The shell covers a robot's front half; 800 a year, and as many rear halves of the same outline. Heights are from the floor, lengths from the robot's centre. It starts above a skirt at 70 mm, 467.5 mm ahead and 332.5 mm to each side, and stays under a turning plate at 227 mm. It rests 215 mm up on frame threads M5, 60 and 215 mm ahead and 286 mm to each side, and on pillars 340 mm ahead, 121 mm to each side. A lift cover 459 mm across rises through its top. Wheel trims of 121 mm radius sit about an axis 100 mm up. A scanner looks out between 135 and 169 mm, all across the front. A button panel, 426 mm wide at its foot and 362 mm at its top, fills the front up to 113 mm. Lamps wrap round both corners. Range: -10 to 45 °C.

Front and rear share an outline, so one injection mould in ABS serves both, and only the openings differ. The wall is 3 mm and leans in by 3°, which is also the mould's draft.

The top has an opening of 233 mm radius, 3.6 mm clear of the lift cover. All six screws go in from above, hidden by the plate. Their holes are 7 mm for M5, so the plastic can grow and shrink with temperature. The shell stops 2 mm short of the middle for the same reason. Its lower edge is at 71 mm, 1 mm above the skirt. From 20 to 45 °C the 144 mm of wall below the frame's seats grow about 0.3 mm more than the steel, so a wall that stood right on the skirt would press on it and bow. The other 0.7 mm is for the tolerances of moulding and frame. The button panel is glued into the shell and moves with it, but its edge is at 70.3 mm, and the same growth would use up that gap. Its designer is asked to raise it by 0.7 mm, to 71 mm.

The scanner's slot, from 129 to 177 mm high, runs from lamp window to lamp window. It is sawn afterwards, because the rear half has none. The panel window and the two pillar holes are also the front's alone, so they too are cut after moulding. Between slot and panel window only a 16 mm bar remains; the parts bonded behind it stiffen it.

The wheel arches are cut to 121.5 mm, 0.5 mm outside the trims.

CAD program (build123d, mm):

```python
"""Front shell."""

import math
from functools import cache
from build123d import *

HALF_LENGTH = 475
HALF_WIDTH = 340
END_R, CORNER_R = 550, 136
END_X = END_R - HALF_LENGTH  # centre of the front arc
CORNER_Y = HALF_WIDTH - CORNER_R
CORNER_X = math.sqrt((END_R - CORNER_R) ** 2 - CORNER_Y**2) - END_X
SKIRT_INSET = 7.5
SKIRT_Z1 = 70
WALL = 3
DRAFT = 3
SHOULDER_Z, SHELL_TOP, SHELL_BLEND = 193, 218, 8
SHELL_DECK = (437, 315, 512, 118)  # half length, half width, end and corner radii
SEAM = 4
SHELL_OPENING_R = 233
ARCH_OUT = 121
SLOT_Z0 = 129
SLOT_Z1 = 177
PANEL_Z1, PANEL_FOOT, PANEL_HEAD = 113, 213, 181
LAMP_ANGLE = 45
LAMP_START = -78
LAMP_WINDOW = [(LAMP_START, SLOT_Z0, 3.5), (-48, SLOT_Z0, 150), (50, 141, 12), (66, SLOT_Z1, 7), (LAMP_START, SLOT_Z1, 3.5)]  # round the corner, up, radius
WHEEL_R = 100
SHELL_SCREWS_X = (-215, -60, 60, 215)
SHELL_SCREW_Y = 286
BULKHEAD_X = -385


def polar(r, angle):
    return (r * math.cos(math.radians(angle)), r * math.sin(math.radians(angle)))


def at(point, way=(0, 0, 1), x=None):
    """A place whose z axis points along way."""
    return Plane(origin=point, z_dir=way, x_dir=x).location


def rounded(points):
    """A polygon of (x, y, corner radius)."""
    with BuildSketch() as sketch:
        with BuildLine():
            Polyline(*[p[:2] for p in points], close=True)
        make_face()
        for x, y, r in points:
            if r:
                fillet(sketch.vertices().sort_by_distance((x, y, 0))[0], r)
    face = sketch.sketch.faces()[0]
    return face if face.normal_at().Z > 0 else -face


def outline(half_length, half_width, end_r, corner_r):
    """Straight sides, arched ends and round corners."""
    y = half_width - corner_r
    x = half_length - end_r + math.sqrt((end_r - corner_r) ** 2 - y**2)
    turn = math.asin(y / (end_r - corner_r))
    tx, ty = x + corner_r * math.cos(turn), y + corner_r * math.sin(turn)
    with BuildSketch() as sketch:
        with BuildLine():
            for k in (1, -1):
                RadiusArc((k * x, -k * half_width), (k * tx, -k * ty), -corner_r)
                RadiusArc((k * tx, -k * ty), (k * tx, k * ty), -end_r)
                RadiusArc((k * tx, k * ty), (k * x, k * half_width), -corner_r)
                Line((k * x, k * half_width), (-k * x, k * half_width))
        make_face()
    return sketch.sketch


def plan(inset, z=0):
    return Pos(0, 0, z) * outline(*(v - inset for v in (HALF_LENGTH, HALF_WIDTH, END_R, CORNER_R)))


LEAN = math.tan(math.radians(DRAFT))
LOW = (Align.CENTER, Align.CENTER, Align.MIN)
AHEAD = Plane.YZ.offset(-HALF_LENGTH - 10)  # sketches of (y, z) in front of the robot
LAMP_PLANE = Plane((-CORNER_X, -CORNER_Y, 0), x_dir=(*polar(1, LAMP_ANGLE - 90), 0), z_dir=(*polar(-1, LAMP_ANGLE), 0))


@cache
def tub(depth):
    """The leaning wall of the body as a solid, so far under the skin."""
    with BuildPart() as part:
        extrude(plan(SKIRT_INSET + depth - 10 * LEAN, SKIRT_Z1 - 10), SHOULDER_Z - SKIRT_Z1 + 10, taper=DRAFT)
    return part.part


@cache
def hull(depth):
    """The whole body with its shoulder and deck, so far under the skin."""
    shoulder = SKIRT_INSET + (SHOULDER_Z - SKIRT_Z1) * LEAN
    half_length, half_width, end_r, corner_r = SHELL_DECK
    crease, top = SHOULDER_Z - 0.3 * depth, SHELL_TOP - depth
    end_in, side_in = 0.42 * depth, 0.68 * depth  # what keeps the shoulder's wall even
    with BuildPart() as part:
        add(tub(depth))
        split(bisect_by=Plane.XY.offset(crease), keep=Keep.BOTTOM)
        deck = Pos(0, 0, top) * outline(half_length - end_in, half_width - side_in, end_r - end_in, corner_r - side_in)
        loft([plan(shoulder + depth - 0.3 * depth * LEAN, crease), deck], ruled=True)
        for z in (top, crease):
            fillet([e for e in part.edges() if abs(e.bounding_box().min.Z - z) < 0.01 and e.bounding_box().size.Z < 0.01], SHELL_BLEND - depth)
    return part.part


PANEL_WINDOW = [(-PANEL_FOOT - 15, SKIRT_Z1 - 20, 0), (PANEL_FOOT + 15, SKIRT_Z1 - 20, 0), (PANEL_HEAD, PANEL_Z1, 15), (-PANEL_HEAD, PANEL_Z1, 15)]
SLOT_HALF = 240  # the slot runs into the lamp windows
SLOT_WINDOW = [(-SLOT_HALF, SLOT_Z0, 4), (SLOT_HALF, SLOT_Z0, 4), (SLOT_HALF, SLOT_Z1, 4), (-SLOT_HALF, SLOT_Z1, 4)]
PILLARS_AT = [(BULKHEAD_X + 45, y) for y in (-121, 121)]
SHELL_HOLES = [(x, s * SHELL_SCREW_Y) for x in SHELL_SCREWS_X if x < 0 for s in (-1, 1)]
ARCH_Y = 310  # how far in the wheel arch is cut
SHELL_HOLE_D = 7  # room for the plastic to grow
SKIRT_GAP = 1  # the same, between the lower edge and the skirt


@cache
def half_shell():
    """What both shells share, lying toward -x."""
    with BuildPart() as part:
        add(hull(0))
        add(hull(WALL), mode=Mode.SUBTRACT)
        split(bisect_by=Plane.XY.offset(SKIRT_Z1 + SKIRT_GAP))
        split(bisect_by=Plane.YZ.offset(-SEAM / 2), keep=Keep.BOTTOM)
        with Locations((0, 0, SHELL_TOP)):
            Cylinder(SHELL_OPENING_R, 20, mode=Mode.SUBTRACT)
        with Locations(*[at((0, side * ARCH_Y, WHEEL_R), (0, side, 0)) for side in (-1, 1)]):
            Cylinder(ARCH_OUT + 0.5, 40, align=LOW, mode=Mode.SUBTRACT)
        window = extrude(LAMP_PLANE.offset(60) * rounded(LAMP_WINDOW), 80, mode=Mode.SUBTRACT)
        mirror(window, about=Plane.XZ, mode=Mode.SUBTRACT)
        with Locations(*[(x, y, SHELL_TOP) for x, y in SHELL_HOLES]):  # under the plate
            Cylinder(SHELL_HOLE_D / 2, 10, mode=Mode.SUBTRACT)
    return part.part


with BuildPart() as part:
    add(half_shell())
    extrude(AHEAD * rounded(SLOT_WINDOW), 90, mode=Mode.SUBTRACT)
    extrude(AHEAD * rounded(PANEL_WINDOW), 90, mode=Mode.SUBTRACT)
    with Locations(*[(x, y, SHELL_TOP) for x, y in PILLARS_AT]):
        Cylinder(SHELL_HOLE_D / 2, 10, mode=Mode.SUBTRACT)

result = part.part
```
